- Leads a servo's flat cable out through the case and keeps a pull off its solder joints. Datum: the cable's centre line, at the outside of the end wall.
- Cable: three wires side by side, 3.6 × 1.2 mm.
- Opening: through a 1 mm wall, 5.8 mm wide at its floor, 1.4 mm below the cable's centre, and widening by 4° a side. The closing case leaves it 2.8 mm high. Behind the wall a rib of the case, 1.2 mm wide, runs on above the middle of the cable for 3.1 mm, also 2.8 mm above the floor.
- Inside: the circuit board starts 4.7 mm in from the datum, with its underside 0.6 mm above the cable's centre. It needs a light upward push from the case floor, clear of the wires.
- Outside the case, nothing may stand more than 3 mm out from the wall.
- Dry use, with some grease and fuel about; 20,000 a year.

The part has to grip and push, so it must be soft. Nitrile rubber also stands grease and splashes of fuel. It is pressed in a shut mould, with one side core for the 3.6 × 1.2 mm slot that takes the wires.

The neck follows the opening's taper and is 3.3 mm high when free. The case squeezes it to 2.8 mm, and that grips the cable, with glue in the slot. Behind the wall a block 9.2 mm wide and 3.1 mm long overlaps the opening by about 1.5 mm on each side, so a pull ends at the wall.

Two toes reach on under the board's edge. They are 2.35 mm high in a gap of 2.0 mm, so they press the board upward. They stand at the block's outer ends and leave the middle free for the wires.

Outside, a tail 7.2 × 3 mm and 2.5 mm long keeps the cable from bending sharply at the wall.

CAD program (OpenSCAD, mm):

```openscad
// Grommet. Origin: on the lead's centre line, at the outer face of the end wall. Drawn unsqueezed.
//
// The case squeezes neck and block onto the lead over 4 mm, the block bears a pull against the wall, and two toes press the board up against its ribs.

$fn = 96;
eps = 0.01;

WALL = 1;
SHUT_OFF = 4;
FLOOR = 1.2;
BOARD_Z = 3.2;
WIRE_D = 1.2;
NECK_WIDE = 5.8;
NECK_SQUEEZE = 0.5;
GROMMET_PLAY = 0.1;
BLOCK_WIDE = 9.2;
BLOCK_LONG = 3.1;
TOE_WIDE = 1.5;
TOE_LONG = 2.3;
TOE_SQUEEZE = 0.35;
GROMMET_EDGE = 0.5;
TAIL_WIDE = 7.2;
TAIL_HIGH = 3;
TAIL_LONG = 2.5;
TAIL_CORNER = 0.9;
LEAD_Z = BOARD_Z - WIRE_D / 2;  // it runs out level from under the board, so low that the case tilts, lead first, into the standard 41 x 20.5 cut-out of a tray up to 3 thick
NECK_HIGH = 2 * (LEAD_Z - FLOOR);
SLIT_WIDE = 3 * WIRE_D;
SLIT_HIGH = WIRE_D;

function notch_width(z) = NECK_WIDE + 2 * (z - FLOOR) * tan(SHUT_OFF);

wall = WALL + GROMMET_PLAY;
high = NECK_HIGH + NECK_SQUEEZE;
toe_high = BOARD_Z - FLOOR + TOE_SQUEEZE;

module rounded_rectangle(wide, high, r) {
    offset(r = r)
        square([wide - 2 * r, high - 2 * r], center = true);
}

module slot(wide, high) {
    hull()
        for (side = [-1, 1])
            translate([side * (wide - high) / 2, 0])
                circle(d = high);
}

module neck() {
    top = notch_width(FLOOR + high) / 2;
    bottom = notch_width(FLOOR) / 2;
    linear_extrude(wall)
        polygon([
            [-bottom, -high / 2],
            [bottom, -high / 2],
            [top, high / 2],
            [-top, high / 2]
        ]);
}

module block() {
    translate([0, 0, wall])
        linear_extrude(BLOCK_LONG)
            rounded_rectangle(BLOCK_WIDE, high, GROMMET_EDGE);
}

module toes() {
    for (side = [-1, 1])
        translate([side * (BLOCK_WIDE - TOE_WIDE) / 2, (toe_high - high) / 2, wall + BLOCK_LONG])
            linear_extrude(TOE_LONG)
                rounded_rectangle(TOE_WIDE, toe_high, GROMMET_EDGE);
}

module tail() {
    translate([0, 0, -TAIL_LONG])
        linear_extrude(TAIL_LONG)
            rounded_rectangle(TAIL_WIDE, TAIL_HIGH, TAIL_CORNER);
}

module slit() {
    translate([0, 0, -TAIL_LONG - eps])
        linear_extrude(TAIL_LONG + wall + BLOCK_LONG + 2 * eps)
            slot(SLIT_WIDE, SLIT_HIGH);
}

rotate([90, 0, 0])
    difference() {
        union() {
            neck();
            block();
            toes();
            tail();
        }
        slit();
    }
```
